- Job: press the packing round a valve's rising stem, and take up wear with a spanner.
- Datum: the top face of the stuffing box, with heights upward.
- Stuffing box: 32 mm bore. The packing's top lies 4 mm below the datum when new and 8 mm below once squeezed.
- Stem: 20 mm shank, turning and sliding 20.5 mm.
- Two M12 studs, 60 mm apart, stand 45 mm above the datum, are threaded over their top 30 mm and take nuts 18 mm across flats.
- Room: a yoke window 60 mm wide, closed 68.5 mm above the datum. The piece comes in through that window.
- Load: at 12 bar the water pushes the packing up with about 590 N.
- Seawater drips and salt spray; 1,500 a year.

Packing keeps settling, so this piece needs travel left after the first tightening. I make it 30 mm long: an 8 mm flange and a 22 mm sleeve. With the sleeve 8 mm into the box, 14 mm remains under the flange. The studs' thread ends 7 mm below the nuts, and that sets the later take-up.

The sleeve is 31.8 mm outside and 20.4 mm inside, so it slides in the box and clears the stem. The flange is an oval, 36 mm wide in the middle and 23 mm at the ears, just enough to seat the nuts. The ears have 13.5 mm holes. The water alone puts 295 N on each ear, 14 mm from the sleeve, which bends the flange there to about 13 MPa. The nuts must press harder than that for the packing to seal: at 5 MPa on its 490 mm² each ear takes about 1,225 N and the flange 54 MPa, still under half of the 130 MPa or so at which cast phosphor bronze yields.

It is phosphor bronze, sand-cast with the sleeve down and draft on the flange's edge. It is turned from both ends, and a jig guides the drill through the ears.

CAD program (FreeCAD, mm):

```python
"""Gland; z = 0 is its top face, 22 mm above the top of the stuffing box once the packing is squeezed."""

import math

import FreeCAD as App
import Part
from FreeCAD import Vector

DRAFT = 2
EDGE = 0.5
M12_CLEAR = 13.5
BOX_D = 32
GLAND_SPAN = 60
GLAND_T = 8
GLAND_MID_D = 36
GLAND_EAR_D = 23
SLEEVE_D = BOX_D - 0.2
GLAND_L = 30
GLAND_BORE = 20.4
GLAND_STUDS = [(0, y) for y in (-GLAND_SPAN / 2, GLAND_SPAN / 2)]


def oval(mid_d, ear_d, z):
    """The outline of a gland flange, with its ears along y."""
    lean = math.asin((mid_d - ear_d) / GLAND_SPAN)
    (x0, y0), (x1, y1) = [(d / 2 * math.cos(lean), y + d / 2 * math.sin(lean)) for d, y in ((mid_d, 0), (ear_d, GLAND_SPAN / 2))]
    tip = (GLAND_SPAN + ear_d) / 2

    def line(a, b):
        return Part.LineSegment(Vector(*a, z), Vector(*b, z)).toShape()

    def arc(a, b, c):
        return Part.Arc(Vector(*a, z), Vector(*b, z), Vector(*c, z)).toShape()

    return Part.Wire([
        arc((x0, -y0), (mid_d / 2, 0), (x0, y0)),
        line((x0, y0), (x1, y1)),
        arc((x1, y1), (0, tip), (-x1, y1)),
        line((-x1, y1), (-x0, y0)),
        arc((-x0, y0), (-mid_d / 2, 0), (-x0, -y0)),
        line((-x0, -y0), (-x1, -y1)),
        arc((-x1, -y1), (0, -tip), (x1, -y1)),
        line((x1, -y1), (x0, -y0)),
    ])


narrowing = 2 * GLAND_T * math.tan(math.radians(DRAFT))
flange = Part.makeLoft(
    [
        oval(GLAND_MID_D, GLAND_EAR_D, -GLAND_T),
        oval(GLAND_MID_D - narrowing, GLAND_EAR_D - narrowing, 0),
    ],
    True,
    True,
)

sleeve = Part.makeCylinder(SLEEVE_D / 2, GLAND_L, Vector(0, 0, -GLAND_L))
sleeve = sleeve.makeChamfer(EDGE, [e for e in sleeve.Edges if e.BoundBox.ZMax < -GLAND_T])

holes = [Part.makeCylinder(GLAND_BORE / 2, GLAND_L + 2, Vector(0, 0, -GLAND_L - 1))]
for x, y in GLAND_STUDS:
    holes.append(Part.makeCylinder(M12_CLEAR / 2, GLAND_T + 2, Vector(x, y, -GLAND_T - 1)))

gland = flange.fuse(sleeve).cut(holes).removeSplitter()

result = gland
Part.show(result)
```
